This plate holds the gearmotor that swings a ball launcher's throwing head from side to side. The motor lies on top, and its shaft points down through the plate to a crank. Datum: the shaft's axis, x along the gearbox.
- Gearmotor: 12 mm boss; four M4 screws at x -12 and 28, y ±14.
- Four posts of the moulded base carry the plate, with M4 inserts at (-34, -20), (36, -26), (-34, 26) and (36, 26).
- A position switch is fixed from below by two M3 screws at x ±9, y 24.
- The swinging yoke passes close outside the first post, so nothing may stand out far beyond it.
- The crank's link pulls with up to 83 N in either direction along y, 22 mm below the gearbox's face.
- Dry, inside the housing. 1,500 a year.

The link's pull reverses at every sweep, so the plate must not flex and let the crank wander. The moment is small, 83 N × 22 mm = 1.8 N m, and along the pull the posts stand 46 and 52 mm apart. Flat steel 3 mm thick is stiff enough without a flange or rib.

I cut it by laser from S235 and zinc it. The outline is simply a band drawn round the four posts, 6.5 mm from the hole centres on one side and about 7 to 8 on the other. At the first post it follows the drawn-in hole, which keeps the corner out of the yoke's way.

The 13 mm hole clears the gearbox's boss by 0.5 mm all round, so the four screws both locate and clamp it. The switch's two holes are tapped M3 in the plate itself. Three millimetres gives six turns of thread, enough for a switch that carries no load, and it saves two nuts in a place that is hard to reach.

The model, in build123d:

```python
"""Pan motor plate. z points down along the shaft, and the gearbox sits on the face z = 0."""

from math import asin, atan2, cos, degrees, hypot, radians, sin
from build123d import *

CLEAR_M4 = 4.5
PLATE_T = 3
GEARBOX_HOLES = [(x, y) for x in (-12, 28) for y in (-14, 14)]
GEARBOX_PILOT = 13
HALL_R, HALL_PITCH = 24, 18


def polar(r, angle, centre=(0, 0)):
    return centre[0] + r * cos(radians(angle)), centre[1] + r * sin(radians(angle))


HALL_HOLES = [(x, HALL_R) for x in (-HALL_PITCH / 2, HALL_PITCH / 2)]
PAN_PLATE_HOLES = [(-34, -20), (36, -26), (-34, 26), (36, 26)]  # the first corner is drawn in, where the yoke swings past


def outline(*corners):
    """The face inside a band laid anticlockwise round circles (x, y, r); r = 0 is a sharp corner, r < 0 a hollow one."""
    runs = []
    for (x0, y0, r0), (x1, y1, r1) in zip(corners, corners[1:] + corners[:1]):
        way = degrees(atan2(y1 - y0, x1 - x0) + asin((r0 - r1) / hypot(x1 - x0, y1 - y0)))
        runs.append((polar(r0, way - 90, (x0, y0)), polar(r1, way - 90, (x1, y1)), polar(1, way)))
    with BuildSketch() as sketch:
        with BuildLine():
            for (start, end, way), (following, _, _) in zip(runs, runs[1:] + runs[:1]):
                Line(start, end)
                if hypot(end[0] - following[0], end[1] - following[1]) > 1e-6:
                    TangentArc(end, following, tangent=way)
        make_face()
    return sketch.sketch


def holes(d, places):
    """A sketch of round holes."""
    with BuildSketch() as sketch, Locations(*places):
        Circle(d / 2)
    return sketch.sketch


def gearmotor_seat(hall_turn=0):
    """Pilot and screw holes of a 5840 gearmotor, and the tapped holes of the home switch beside it."""
    with BuildSketch() as sketch:
        Circle(GEARBOX_PILOT / 2)
        add(holes(CLEAR_M4, GEARBOX_HOLES))
        add(holes(3, HALL_HOLES).rotate(Axis.Z, hall_turn))
    return sketch.sketch


inner, outer = PAN_PLATE_HOLES[:2], PAN_PLATE_HOLES[2:]
with BuildPart() as part:
    with BuildSketch():
        add(outline(*[(x, y, 6.5) for x, y in inner], *[(x, y + 1, 7) for x, y in reversed(outer)]))
        add(gearmotor_seat(), mode=Mode.SUBTRACT)
        add(holes(CLEAR_M4, PAN_PLATE_HOLES), mode=Mode.SUBTRACT)
    extrude(amount=PLATE_T)

result = part.part
```
